We need a dark trim panel for the chest of a lime toy robot, in an hourglass shape. Heights are from the floor, and x is from the mid-plane.

The panel lies on the front body shell, a 2 mm wall that curves both ways: it stands 25.1 mm ahead of the wheel axis at z = 22 and 14.6 mm at z = 53. The head hides everything above z = 63.2.

Three things must show or work through it:
- a round ornament, 15.8 mm across, at x = 0, z = 30.2
- three lime arcs that stand 1.6 mm proud of the shell, 1.5 mm wide, centred on x = 0, z = 41.6, with radii of 3.3, 6.6 and 9.9 mm, and round ends centred 19, 26 and 27 degrees either side of upright
- the microphone's port, 4 × 1.4 mm, at z = 60.3

Children will pick at its edges. It can be fixed from inside the shell before the body is closed. Quantity: 100,000 a year.

The panel has to hug a doubly curved skin, so it is moulded in black ABS, with its back following the shell and an even 2 mm thickness. The colour is in the plastic and can't chip.

The hourglass is about 29 mm wide at z = 30, 21 mm at the waist and 38 mm at the top, where it ends just under the head. A 1.5 mm radius round the visible edge leaves little for a fingernail to lift.

Three slots, 1.7 mm wide, pass the lime arcs with 0.1 mm on each side. The arcs end 0.4 mm below the panel's face, so they read as inlays. The hole for the ornament is 16.2 mm and flares outward, and the microphone's port is carried straight through.

Five 2.4 mm posts, two low, one just below the arcs and two above them at x = ±9, z = 54, go through the shell and are melted into 4.2 mm heads inside. No fastener shows, and the posts hold both halves against a pull from the front.

With the lower three posts alone, nothing holds the upper 22 mm. With 2300 MPa for ABS and about 10 mm⁴ beside the slots, 10 N under the side edge at z = 60, 26 mm from the post below the arcs (18.6 mm up and 18.3 mm across), then bends it out by about 10 × 26³ / (3 × 2300 × 10) = 2.5 mm. That lets a fingernail in, and a harder pull can snap the panel at the slots. The upper two posts bring that edge within 11.1 mm of a post, and the gap falls to about 10 × 11.1³ / (3 × 2300 × 10) = 0.2 mm.

For these two, the shell's designer is asked for 2.6 mm holes right through the wall, and inside it flat seats, 5 mm across, that stand 0.4 mm proud of the wall at the heads' upper edge.

CAD program (build123d, mm):

```python
"""Chest panel."""

import functools
import math
from build123d import *

WALL = 2.0  # head and body shells
DRAFT, BOSS_DRAFT, SKIN_DRAFT = 1.0, 0.6, 2.0
STAKE_D = 2.4
STAKE_HEAD_D = 4.2
STAKE_HEAD_H = 1.1
BODY_ROWS = [(4.2, 24.5, 3.0, 13, 3.5), (6, 27.4, 10.0, 19, 4.0), (9, 29.8, 16.3, 23, 4.8), (14, 31.7, 22.0, 25.2, 5.2),
             (22, 32.6, 25.1, 25.9, 5.2), (30, 32.5, 24.9, 26, 5.0), (38, 31.1, 22.7, 25.9, 4.8), (46, 27.8, 18.4, 25.6, 4.4),
             (53, 24.6, 14.6, 24.2, 4.0), (59, 23.4, 12.4, 21, 3.8), (64, 23.4, 12.0, 17, 3.8)]
BACK_FULLER = 1.25  # the back's exponent is so many times the front's
DECK_Z = 63.2
CHEST_T, CHEST_EDGE_R, WAVE_EDGE_R = 2.0, 1.5, 0.5
CHEST_OUTLINE = [(0, 16.6), (7, 17.5), (11.6, 20.4), (14.1, 25), (14.5, 30), (13.2, 36), (11.3, 42), (10.4, 47), (11.1, 51.5),
                 (13.2, 54.7), (16.2, 57.3), (18.6, 60.5), (19.4, 66)]
CHEST_STAKES = [(-9, 22.5), (9, 22.5), (0, 41.4), (-9, 54), (9, 54)]  # the last two hold the wide top
WAVE_Z, WAVE_W, WAVES = 41.6, 1.7, [(3.3, 19), (6.6, 26), (9.9, 27)]  # centre, width, and (radius, half angle) of the three arcs
BELLY_Z = 30.2
BELLY_R = 7.9
PORT_Z, PORT_SIZE = 60.3, (4, 1.4)  # the microphone's port, under the chin


def slope(degrees):
    return math.tan(math.radians(degrees))


def polar(centre, radius, degrees):
    return centre[0] + radius * math.cos(math.radians(degrees)), centre[1] + radius * math.sin(math.radians(degrees))


def across(axis, at=0.0):
    """The plane square to an axis; on it x has (y, z), y has (x, z) and z has (x, y)."""
    return {"x": Plane.YZ.offset(at), "y": Plane.XZ.offset(-at), "z": Plane.XY.offset(at)}[axis]


def turned(axis, spot, *steps):
    """A round boss or hole along an axis, through steps of (place, diameter)."""
    def point(at, r):
        return across(axis, at).from_local_coords((spot[0] + r, spot[1]))
    corners = [point(steps[0][0], 0), *(point(at, d / 2) for at, d in steps), point(steps[-1][0], 0)]
    return Solid.revolve(Face(Wire.make_polygon(corners)), 360, Axis(corners[0], across(axis).z_dir))


def post(axis, spot, d, tip, root, draft=BOSS_DRAFT):
    """A drafted boss or core pin, d across at its tip."""
    return turned(axis, spot, (tip, d), (root, d + 2 * abs(root - tip) * slope(draft)))


def hull(circles, grow=0.0):
    """The outline round circles (u, v, radius), given anticlockwise."""
    circles, runs, edges = [(Vector(u, v), r + grow) for u, v, r in circles], [], []
    for (a, ra), (b, rb) in zip(circles, circles[1:] + circles[:1]):
        out = (b - a).normalized().rotate(Axis.Z, -math.degrees(math.acos((ra - rb) / (b - a).length)))
        runs.append((a + out * ra, b + out * rb))
    for (start, end), (onward, _) in zip(runs, runs[1:] + runs[:1]):
        edges += [Edge.make_line(start, end), Edge.make_tangent_arc(end, end - start, onward)]
    return Wire(edges)


def oblong(w, h, r, u=0.0, v=0.0):
    """The corner circles of a rounded rectangle."""
    return [(u + i * (w / 2 - r), v + j * (h / 2 - r), r) for i, j in ((1, -1), (1, 1), (-1, 1), (-1, -1))]


def block(axis, circles, start, end, draft=0.0, grow=0.0):
    """A rounded block whose outline shrinks by the draft from start to end."""
    shrink = abs(end - start) * slope(draft)
    return Solid.make_loft([across(axis, start) * hull(circles, grow), across(axis, end) * hull(circles, grow - shrink)], ruled=True)


def brick(xs, ys, zs):
    return Solid.make_box(*(abs(b - a) for a, b in (xs, ys, zs)), Plane((min(xs), min(ys), min(zs))))


def common(shape, *others):
    for other in others:
        shape = shape.intersect(other)
        shape = Compound(shape.solids()) if len(shape.solids()) > 1 else shape.solids()[0]
    return shape


def full_circle(angle, power):
    """A point of a unit outline that is a circle at power 2 and nears a square as the power grows."""
    c, s = math.cos(angle), math.sin(angle)
    size = (abs(c) ** power + abs(s) ** power) ** (1 / power)
    return c / size, s / size


def blend(rows, at):
    """The row at any place, on smooth curves through the given rows that never overshoot them."""
    rates = [[(v - u) / (b[0] - a[0]) for u, v in zip(a, b)] for a, b in zip(rows, rows[1:])]
    slopes = [rates[0], *([2 * p * q / (p + q) if p * q > 0 else 0 for p, q in zip(a, b)] for a, b in zip(rates, rates[1:])), rates[-1]]
    k = sum((at - row[0]) * (rows[1][0] - rows[0][0]) > 0 for row in rows[1:-1])
    h = rows[k + 1][0] - rows[k][0]
    t = (at - rows[k][0]) / h
    return [(1 + 2 * t) * (1 - t) ** 2 * a + t * (1 - t) ** 2 * h * p + t * t * (3 - 2 * t) * b + t * t * (t - 1) * h * q
            for a, b, p, q in zip(rows[k], rows[k + 1], slopes[k], slopes[k + 1])]


def body_row(z, inset):
    """Half width, both depths and the exponent of the body at a height, on a surface inset from the skin."""
    turns = [math.radians(a) for a in range(-90, 91, 3)]
    near = [(blend(BODY_ROWS, min(max(z + inset * math.sin(t), BODY_ROWS[0][0]), BODY_ROWS[-1][0])), inset * math.cos(t)) for t in turns]
    return [*((min if inset > 0 else max)(row[i] - off for row, off in near) for i in (1, 2, 3)), blend(BODY_ROWS, max(z, BODY_ROWS[0][0]))[4]]


def body_section(z, side, inset, past):
    half, front, back, power = body_row(z, inset)
    depth, power, lean = *((front, power) if side < 0 else (back, power * BACK_FULLER)), slope(SKIN_DRAFT)
    points = [Vector(u * (half - lean * depth * v), side * depth * v, z) for u, v in (full_circle(math.pi * k / 16, power) for k in range(17))]
    points[-1] = Vector(-half, 0, z)
    ways = [Vector(-lean, way * side, 0) * (depth * math.pi / 16) for way in (1, -1)]
    corners = [points[-1], *([Vector(-half, -side * past, z), Vector(half, -side * past, z)] if past else []), points[0]]
    return Wire([Edge.make_spline(points, ways, parameters=list(range(17)), scale=False), *(Edge.make_line(a, b) for a, b in zip(corners, corners[1:]))])


@functools.cache
def pear(side, inset=0.0, past=0.0):
    """The skin of the body's front (-1) or rear (1) half, before keel and deck are cut."""
    low, high = BODY_ROWS[0][0] + inset, BODY_ROWS[-1][0]
    return Solid.make_loft([body_section(low + (high - low) * (k / 19) ** 1.5, side, inset, past) for k in range(20)])


def belly_y(x, z, inset=0.0):
    half, front, _, power = body_row(z, inset)
    return -front * (1 - abs(x / half) ** power) ** (1 / power)


def stake(spot, root, seat, staked=True):
    """A post along y whose end is melted into a head on the seat; before that it stands longer, with the same volume."""
    steps = [(root, STAKE_D), (seat, STAKE_D), (seat, STAKE_HEAD_D), (seat + 0.5, STAKE_HEAD_D), (seat + STAKE_HEAD_H, STAKE_D)]
    headed = turned("y", spot, *steps)
    return headed if staked else post("y", spot, STAKE_D - 0.1, root + headed.volume / (math.pi * STAKE_D ** 2 / 4), root)


def chest_seat(spot):
    return belly_y(spot[0], spot[1] + STAKE_HEAD_D / 2, WALL) + 0.4


def waves(width):
    """The three arcs on the chest, drawn out along y."""
    with BuildPart() as arcs:
        with BuildSketch(across("y", -14)):
            for radius, angle in WAVES:
                SlotArc(Edge.make_three_point_arc(*(polar((0, WAVE_Z), radius, 90 + k * angle) for k in (-1, 0, 1))), width)
        extrude(amount=12)
    return arcs.part


def sound_port():
    return block("y", oblong(*PORT_SIZE, 0.6, 0, PORT_Z), -9.6, -17, -DRAFT)


def chest_outline(grow=0.0):
    half = [(x + grow * bool(x), z - grow * (z < 21)) for x, z in CHEST_OUTLINE]
    edge = Edge.make_spline([(-x, -32, z) for x, z in half[:0:-1]] + [(x, -32, z) for x, z in half])
    return Solid.extrude(Face(Wire([edge, Edge.make_line(edge @ 1, edge @ 0)])), (0, 27, 0))


staked = True

with BuildPart() as panel:
    add(common(pear(-1, -CHEST_T), chest_outline()))
    front = panel.faces().filter_by(GeomType.BSPLINE).sort_by(Axis.Y)[0]
    fillet(front.edges().filter_by(lambda e: e.center().Z < 62), CHEST_EDGE_R)
    add([pear(-1, -0.02), brick((-30, 30), (-40, 0), (DECK_Z - 0.1, 70)), sound_port()], mode=Mode.SUBTRACT)
    add(waves(WAVE_W), mode=Mode.SUBTRACT)
    fillet(panel.edges(Select.LAST).filter_by(lambda e: e.center().Z > WAVE_Z and e.distance_to(front) < 0.01 and e.length > 1 and (e @ 0.5).Y < belly_y((e @ 0.5).X, (e @ 0.5).Z) - CHEST_T * 0.9), WAVE_EDGE_R)
    add(turned("y", (0, BELLY_Z), (-18, 2 * BELLY_R + 0.4), (-25.6, 2 * BELLY_R + 0.4), (-28, 2 * BELLY_R + 5)), mode=Mode.SUBTRACT)
    add([stake(spot, belly_y(*spot) - 0.9, chest_seat(spot), staked) for spot in CHEST_STAKES])

result = panel.part
```
